On our amphibious rover, M8 bolts pass right through welded aluminium box tubes to hold the equipment rack and the front rails. The tubes are 60 mm deep in the bolt's direction with 3 mm walls, and tightening a bolt would squash them. I need something inside the tube that takes the clamping force.

Each bolt pulls about 10 kN. A nut 13 mm across flats bears directly on one side of the tube. The parts bolted on have 9 mm holes. We drill the tube to suit your part, and it gets welded in before coating. The rover works in mud and water, so the inside of the tube must stay closed around the bolt. That's 80 pieces a year.

The part is a strut between two tube walls, so a plain length of round tube does it. I saw it from 6061, which welds to the box tube and doesn't set up corrosion against it.

The length is 60 mm, flush with both outer faces, so the nut and the bolted part press on the sleeve and not on the 3 mm wall. The 9 mm bore matches the holes in the mating parts.

The outside diameter is 16 mm. A 13 mm nut measures 15 mm over its corners, so it lies wholly within the sleeve's end. The 3.5 mm wall gives 137 mm² of section, and 10 kN makes 73 MPa. That stays below the roughly 110 MPa that 6061 keeps beside a weld. Right under the nut it doesn't: the nut's flat face is only about 11.6 mm across, which leaves 42 mm² round the bore and makes about 240 MPa, so a bare nut would sink in and the bolt would go slack. So the nut doesn't bear directly on the tube: I put a stainless M8 washer under each one, 24 mm across and 2 mm thick. That spreads the load to nearly 15 mm across, or 108 mm², and brings it down to about 92 MPa. The 100 mm bolts stand 17 mm out of the tube, which is enough for the washer and a 9.5 mm lock nut.

A weld round each end closes the box tube against water. It must melt well into the joint, because its bead is then ground flush; otherwise the washer and the bolted part would stand on the bead. The program builds the sleeve alone: the washer is bought, one for each sleeve, and the ground welds add no shape.

CAD program (build123d, mm):

```python
"""Bolt sleeve."""

from build123d import *

TUBE_H = 60
SLEEVE_D, SLEEVE_WALL = 16, 3.5  # crush sleeves where bolts pass through the tubes
X, Y, Z = Vector(1, 0, 0), Vector(0, 1, 0), Vector(0, 0, 1)
UP = (Align.CENTER, Align.CENTER, Align.MIN)
CUT = Mode.SUBTRACT


def at(origin, z=Z, x=None):
    """A place at origin whose z axis points along z."""
    z = Vector(z).normalized()
    return Location(Plane(Vector(origin), x_dir=x or (Y if abs(z.X) > 0.5 else X), z_dir=z))


def boss(d, height, spots, way=Z, mode=Mode.ADD):
    with Locations(*[at(p, way) for p in spots]):
        Cylinder(d / 2, height, align=UP, mode=mode)


def drill(d, depth, spots, way=Z):
    """Holes from spots along way; a thread is a hole of its major diameter."""
    boss(d, depth, spots, way, CUT)


with BuildPart() as sleeve:  # welded in round both ends and ground flush; a washer 24 x 2 goes under the nut
    Cylinder(SLEEVE_D / 2, TUBE_H, align=UP)
    drill(SLEEVE_D - 2 * SLEEVE_WALL, TUBE_H, [(0, 0)])

result = sleeve.part
```
